- One half of the first bone of a robot thumb, the half that its bending rod pushes on. 10 a year.
- Datum: knuckle axis x, z along the thumb, palm toward −y. This half lies at negative x and meets the other at x = 0. Their two M1.6 screws enter from this side.
- Neck's cheek: inner face at x = −8.1. Its end is round, 7.5 mm in radius, with a heel that meets this half's shoulder at z = 7.8, 1° behind straight. A screw with a 3 mm journal seats at x = −5.7 and ends in M2. Bend 0 to 90°.
- Bending rod: ball 2.5 mm wide at x = −5, on a 2 mm pin at y = 3.4, z = −5.5; 178 N steadily, 200 N at the drive's limit.
- Rocker inside, reaching x = −2.6, on a 2 mm pin at y = −4, z = 6.9. The pin is fixed in the other half.
- Fingertip: joint at z = 34, on a 2 mm pin in a bush 5 mm outside, 1.5 wide. Its core reaches x = −6.1 and slants at the back; it must not bend backward by more than 1°.
- Sensor ribbon: held by a clip, whose 1.85 mm peg is glued into this half's side wall at y = 0.8, z = 28.3.

The rod's pin decides this half. The tongue beside the ball is 1.6 mm thick. A pin held there alone would be prised by 200 N acting 2.1 mm from the middle of its seat. The edge pressure would be near 555 MPa, above the yield of 7075. So a fork holds the pin at both ends: an inner cheek 0.9 mm thick stands across a 2.6 mm slot from the tongue. That cheek takes 200 × 2.1 / 3.85 = 109 N, and sees 109 / (2 × 0.9) = 61 MPa.

I mill the half from a block and drill the pin's hole before cutting the slot, so both ends line up.

The rocker's pin slides into a 2.03 mm hole with a lead-in, which lets this half close over it. Its boss comes in to x = −2.65 to locate the rocker, and a web joins the boss to the palm wall.

At the far end a ledge inside the back wall is cut to the slant of the fingertip's core, which lands on it 1° behind straight.

The model, in build123d:

```python
"""Thumb phalanx left.

Some sizes and branches serve only the fingers' first phalanges, which share this code: this half has no bevel at the root of its palm wall, no rib, flat for a rod or crossed link, and only one knuckle rod.
"""

import math
from build123d import *

def polar(radius, angle):
    return Vector(radius, 0).rotate(Axis.Z, angle)


def heading(v):
    return math.degrees(math.atan2(v.Y, v.X))


def on_side(p, x=0):
    """A point of the side view (y, z), at x."""
    return Vector(x, p.X, p.Y)


X, Y, Z = Vector(1, 0, 0), Vector(0, 1, 0), Vector(0, 0, 1)
UP = (Align.CENTER, Align.CENTER, Align.MIN)
PIN_TIGHT = 1.98
PIN_FREE = 2.03
AXLE = 3
PITCH = {1.6: 0.35, 2: 0.4, 2.5: 0.45, 3: 0.5, 6: 0.5, 9: 0.5}
CLEAR = {1.6: 1.8, 2: 2.2, 2.5: 2.7}
LEAD_IN = 0.3
EDGE_BREAK = 0.2
BUSHES = {"Knuckle bush": (AXLE, 6, 2), "Middle bush": (PIN_FREE, 5, 1.5)}
PIVOT_BUSH = 8
BOND = 0.02  # play for the retaining compound round a bush
PIVOT_SEAT, KNUCKLE_SEAT, JOINT_SEAT = (outside + BOND for outside in (PIVOT_BUSH, BUSHES["Knuckle bush"][1], BUSHES["Middle bush"][1]))
SIDE_GAP, END_PLAY = 0.2, 0.05  # on each side of a tongue in its fork, and of the bosses or bushes that locate it
KNUCKLE_BOSS = 4.6
CURL = (0, 90)
OVERRUN = 1  # from the end of a range to its stop
FORK_GAP = 2.6
CHEEK_IN = 8.1
AXLE_SHOULDER, AXLE_THREAD = 5.7, 2  # where a knuckle pin seats in its phalanx
FIRST = 43
THUMB_FIRST = 34
FINGER_HALF = 9
FIRST_HALF = 7.5
EDGE_RADIUS = 3
WALL, ROOM_HALF, SHOULDER, INNER_RADIUS = 1.4, 6.3, 7.8, 1.6
PALM_GAP, PALM_LIP, HOOD = 7.3, 1.2, 2  # the palm wall ends before the next joint, in a bevel that turns up along the fork; the back wall ends past it
HOOD_FROM = 11.5  # the back wall begins above the rocker's swing
WAIST, WAIST_FROM, WAIST_BEFORE = 0.5, 8.5, 4.5  # one shallow arc in each side, between the joints
BEVEL, BEVEL_BLEND = ((-3, 10), (-FIRST_HALF, 22)), 10
POST_RADIUS, HEAD_SEAT, HEAD_ROOM, RING_ROOM = 2, 6.9, 3.2, 3.6
FIRST_POSTS = (Vector(-3.9, 18.2), Vector(4.2, FIRST - 13))
THUMB_POSTS = (Vector(-4.2, 14), Vector(4.2, THUMB_FIRST - 12))
ROD_RELIEF = polar(4.6, -125)  # a flat on the tongue clears the knuckle rod at full spread
AXLE_BOSS, AXLE_BOSS_IN, PIN_BOSS = 2.3, 2.8, 1.8
RIB_FRONT, RIB_CORNER = -4.7, 1  # the rib on each tongue of a finger passes behind the yoke's bridge at full bend
CROSS_PIN, BALL_X = polar(6, 143), 4  # carries the rocker between the two knuckle rods
THUMB_CROSS_PIN = polar(8, 120)  # keeps the rocker's ball near the knuckle's axis, so that its rod takes little from the knuckle
THUMB_PIN = polar(6.5, -58)
THUMB_FORK_FLOOR = -2.4
ROCKER_HALF = 2.6
BESIDE_BALL, BESIDE_ROCKER = BALL_X + FORK_GAP / 2, ROCKER_HALF + END_PLAY
CRANK = polar(4.5, 147)
ANCHOR = polar(4.5, 57)  # of the crossed link, from the middle joint
CORE_HALF = 5
CORE_HUB = 3.1
CORE_BACK = (polar(CORE_HUB, -30), Vector(CORE_HALF, CRANK.Y))  # its slanted back, from the hub to the corner
LEDGE_FROM, LEDGE_FOOT = 0.5, -2  # the ledge on which that lands in the thumb: where its face begins and where it leaves the back wall, from the joint
LANE = 1.3
KNUCKLE_LANES, MIDDLE_LANES, END_LANES = ((x + LANE / 2, x - LANE / 2) for x in (4.1, 2.65, -3.5))  # x at which the sensor ribbon enters and leaves its turn round each joint
CLIP_SEAT = 1.9
CLIP_FOOT = 4
FIRST_CLIPS = (Plane((KNUCKLE_LANES[1], -2, 5.9), Z, X), Plane((MIDDLE_LANES[0], 0.8, FIRST - 5.7), Z, X))
THUMB_CLIPS = (Plane((KNUCKLE_LANES[1], -2, 4.2), Z, X), Plane((-MIDDLE_LANES[0], 0.8, THUMB_FIRST - 5.7), Z, -X))


def side(x=0):
    return Plane.YZ.offset(x)


def face(y=0):
    return Plane.XZ.offset(-y)


def slab(x0, x1, y0, y1, z0, z1, mode=Mode.ADD):
    with Locations((min(x0, x1), min(y0, y1), min(z0, z1))):
        Box(abs(x1 - x0), abs(y1 - y0), abs(z1 - z0), align=Align.MIN, mode=mode)


def boss(at, way, d, high):
    with Locations(Plane(at, z_dir=way)):
        Cylinder(d / 2, high, align=UP)


def hole(at, way, d, deep, lead=0):
    """A round hole from at, with a 45 degree lead-in or countersink."""
    with Locations(Plane(at, z_dir=way)):
        Cylinder(d / 2, deep, align=UP, mode=Mode.SUBTRACT)
        if lead:
            Cone(d / 2 + lead, d / 2, lead, align=UP, mode=Mode.SUBTRACT)


def tapped(at, way, d, deep):
    """A blind thread; its core hole goes two pitches further."""
    hole(at, way, d, deep)
    hole(at, way, d - PITCH[d], deep + 2 * PITCH[d])


def clip_seat(clip, deep=CLIP_FOOT):
    hole(clip.origin, clip.z_dir, CLIP_SEAT, deep)


def chain(*discs):
    """Circles (centre, radius), each joined to the next by their tangents."""
    with BuildSketch() as sketch:
        for centre, radius in discs:
            with Locations(Vector(centre)):
                Circle(radius)
        for (a, ra), (b, rb) in zip(discs, discs[1:]):
            a, b = Vector(a), Vector(b)
            way, turn = heading(b - a), math.degrees(math.acos((ra - rb) / (b - a).length))
            Polygon(a + polar(ra, way - turn), b + polar(rb, way - turn), b + polar(rb, way + turn), a + polar(ra, way + turn), align=None)
    return sketch.sketch


def between(x0, x1, y0, y1, mode=Mode.ADD):
    with Locations((min(x0, x1), min(y0, y1))):
        Rectangle(abs(x1 - x0), abs(y1 - y0), align=Align.MIN, mode=mode)


def corners(sketch, hollow):
    """The sharp corners of a sketch: its hollow ones, or its pointed ones."""
    found = []
    for area in sketch.sketch_local.faces():
        for corner in area.vertices():
            at = Vector(corner)
            into = sum((edge % end * (1 - 2 * end) for edge in area.edges() for end in (0, 1) if (edge @ end - at).length < 1e-5), Vector())
            if into.length > 0.1 and area.is_inside(at + into.normalized() * 0.02) != hollow:
                found.append(corner)
    return found


def ledge_face():
    """The lower and upper end of the ledge, from the thumb's end joint: the tip core's back lands on it just behind its range."""
    hub, corner = (point.rotate(Axis.Z, CURL[0] - OVERRUN) for point in CORE_BACK)
    return [hub + (corner - hub) * (z - hub.Y) / (corner.Y - hub.Y) for z in (LEDGE_FROM, HOOD)]


def finger_room(half, long, posts, start, hood_from=0, bevel=None, ledge=False):
    """The hollow of a phalanx in the side view: all but its palm wall, back wall, screw posts and the thumb's ledge."""
    inner = half - WALL
    with BuildSketch() as walls:
        between(inner, half + 1, max(start, hood_from), long + HOOD)
        (y0, z0), (y1, z1) = bevel or ((-half, start), (-half, start + 1))
        Polygon((-half - 1, z0), (y0 + WALL, z0), (y1 + WALL, z1), (-inner, long - PALM_GAP), (-half - 1, long - PALM_GAP), align=None)
        for post in posts:
            add(chain((post, POST_RADIUS), ((math.copysign(half - 1, post.X), post.Y), POST_RADIUS)))
        if bevel:  # the bevel's wall runs straight up to the first post
            Polygon((y0, z0), (posts[0].X + POST_RADIUS, z0), posts[0] + X * POST_RADIUS, (y0 - 2, posts[0].Y), align=None)
        fillet([v for v in corners(walls, hollow=True) if abs(v.X) < half and min(abs(v.Y - p.Y) for p in posts) < POST_RADIUS + 0.1], INNER_RADIUS)
        if ledge:
            foot = Vector(inner, LEDGE_FOOT)
            with Locations((0, long)):
                Polygon(foot, (inner, HOOD), *reversed(ledge_face()), align=None)
            fillet(walls.vertices().sort_by_distance(foot + Y * long)[0], INNER_RADIUS)
    with BuildSketch() as room:
        between(-half - 0.5, half + 0.5, -2 * SHOULDER, long + 2 * SHOULDER)
        add(walls.sketch, mode=Mode.SUBTRACT)
    return room.sketch


def waist_arc(long):
    """Centre (x, z) and radius of the hollow in the right side."""
    reach = (long - WAIST_BEFORE - WAIST_FROM) / 2
    radius = (reach**2 + WAIST**2) / (2 * WAIST)
    return Vector(FINGER_HALF - WAIST + radius, WAIST_FROM + reach), radius


def round_and_step(half, long, tongue):
    """Rounds the long edges of a phalanx, hollows its sides, bevels its palm wall, and thins its root to the tongue that enters the fork below."""
    centre, radius = waist_arc(long)
    with BuildSketch() as section:
        RectangleRounded(2 * FINGER_HALF, 2 * half, EDGE_RADIUS)
    extrude(section.sketch, long + FINGER_HALF, both=True, mode=Mode.INTERSECT)
    for hand in (1, -1):
        slab(hand * tongue, hand * FINGER_HALF, -half, half, -FINGER_HALF, SHOULDER, Mode.SUBTRACT)
        with BuildSketch(face()) as waist:
            with Locations((hand * centre.X, centre.Y)):
                Circle(radius)
        extrude(waist.sketch, half, both=True, mode=Mode.SUBTRACT)
    with BuildSketch(face(PALM_LIP - half)) as lip:
        between(-ROOM_HALF, ROOM_HALF, long - PALM_GAP, long + FINGER_HALF)
        fillet(lip.vertices(), INNER_RADIUS)
    extrude(lip.sketch, 2 * PALM_LIP, -Y, taper=-45, mode=Mode.SUBTRACT)


def joint_seat(long, hand):
    """A blind seat for a bush in the fork, with room for the pin's end."""
    at, deep = Vector(hand * ROOM_HALF, 0, long), BUSHES["Middle bush"][2]
    hole(at, X * hand, JOINT_SEAT, deep, EDGE_BREAK)
    hole(at, X * hand, RING_ROOM, deep + 0.4)


def cross_hole(at, hand):
    """Cross pins are pressed into the right half while it lies on the anvil, which stops them; the left half slides over them."""
    hole(at, X * hand, PIN_TIGHT if hand > 0 else PIN_FREE, FINGER_HALF, EDGE_BREAK if hand > 0 else LEAD_IN)


def post_holes(posts, hand):
    """The screws go in from the left."""
    for post in posts:
        if hand > 0:
            tapped(on_side(post), X, 1.6, 3.8)
        else:
            hole(on_side(post), -X, CLEAR[1.6], FINGER_HALF)
            hole(on_side(post, -HEAD_SEAT), -X, HEAD_ROOM, FINGER_HALF)


def tongue_rib():
    """Ties the cross pin's boss to the bevel's wall, in the side view."""
    foot, end = (Vector(point) for point in BEVEL)
    middle, back = (foot + end) / 2, CROSS_PIN.X + PIN_BOSS
    with BuildSketch() as rib:
        between(RIB_FRONT, back, CROSS_PIN.Y, middle.Y)
        Polygon(foot, foot + X * WALL, middle + X * WALL, middle, align=None)
        fillet(rib.vertices().sort_by_distance((back, foot.Y))[0], RIB_CORNER)
        with Locations(CROSS_PIN):
            Circle(PIN_BOSS)
        fillet(corners(rib, hollow=True), INNER_RADIUS)
    return rib.sketch


hand = -1
thumb = True

long, posts, clips, pivot, bevel = (THUMB_FIRST, THUMB_POSTS, THUMB_CLIPS, THUMB_CROSS_PIN, None) if thumb else (FIRST, FIRST_POSTS, FIRST_CLIPS, CROSS_PIN, BEVEL)
tongue, way = CHEEK_IN - SIDE_GAP, X * hand
with BuildPart() as half:
    with BuildSketch(side()) as view:
        add(chain(((0, 0), FIRST_HALF), ((0, long), FIRST_HALF)))
        if bevel:
            with BuildSketch(mode=Mode.SUBTRACT):
                Polygon(bevel[1], (-FIRST_HALF, 0), (0, 0), align=None)
                Polygon(bevel[1], (0, 0), bevel[0], align=None)
            Circle(FIRST_HALF)
            Polygon(bevel[0], (0, 0), (0, bevel[0][1]), align=None)
            fillet(corners(view, hollow=True), INNER_RADIUS)
            fillet(view.vertices().sort_by_distance(Vector(bevel[1]))[0], BEVEL_BLEND)
            with Locations(Pos(ROD_RELIEF) * Rot(0, 0, heading(ROD_RELIEF))):
                between(0, FIRST_HALF, -FIRST_HALF, FIRST_HALF, Mode.SUBTRACT)
        add(chain((pivot, PIN_BOSS), *([(THUMB_PIN, PIN_BOSS)] if thumb and hand < 0 else [])))
    extrude(amount=FINGER_HALF, dir=way)
    round_and_step(FIRST_HALF, long, tongue)
    extrude(side() * finger_room(FIRST_HALF, long, posts, SHOULDER, HOOD_FROM, bevel, ledge=thumb), ROOM_HALF, way, mode=Mode.SUBTRACT)
    boss(way * AXLE_BOSS_IN, way, 2 * AXLE_BOSS, ROOM_HALF - AXLE_BOSS_IN)
    boss(way * tongue, way, KNUCKLE_BOSS, SIDE_GAP - END_PLAY)
    inner = BESIDE_ROCKER if thumb else BESIDE_BALL
    web = [((WALL - FIRST_HALF, SHOULDER + 1), 1)] * thumb  # joins the boss to the palm wall
    extrude(side(hand * inner) * chain((pivot, PIN_BOSS), *web), ROOM_HALF - inner, way)
    if bevel:
        extrude(side(hand * inner) * tongue_rib(), tongue - inner, way)
        slab(hand * ROOM_HALF, hand * tongue, RIB_FRONT, 0, pivot.Y, bevel[0][1])  # the tongue is full behind its rib
    cross_hole(on_side(pivot, hand * inner), hand)
    if thumb and hand < 0:  # a fork holds the knuckle rod's pin at both ends
        extrude(side(-AXLE_BOSS_IN) * chain(((AXLE_BOSS / 2, 0), PIN_BOSS), (THUMB_PIN, PIN_BOSS)), ROOM_HALF - AXLE_BOSS_IN, way)
        slab(-ROOM_HALF, FORK_GAP - ROOM_HALF, -FIRST_HALF, FIRST_HALF, -FIRST_HALF, THUMB_FORK_FLOOR, Mode.SUBTRACT)
        hole(on_side(THUMB_PIN), way, PIN_TIGHT, FINGER_HALF)
    if not thumb:
        cross_hole(on_side(ANCHOR + Vector(0, long), hand * ROOM_HALF), hand)
    hole(way * (CHEEK_IN - END_PLAY), -way, AXLE, CHEEK_IN - END_PLAY - AXLE_SHOULDER, EDGE_BREAK)
    hole((0, 0, 0), way, AXLE_THREAD, AXLE_SHOULDER)
    joint_seat(long, hand)
    post_holes(posts, hand)
    for clip in clips:
        clip_seat(clip)

result = half.part
```
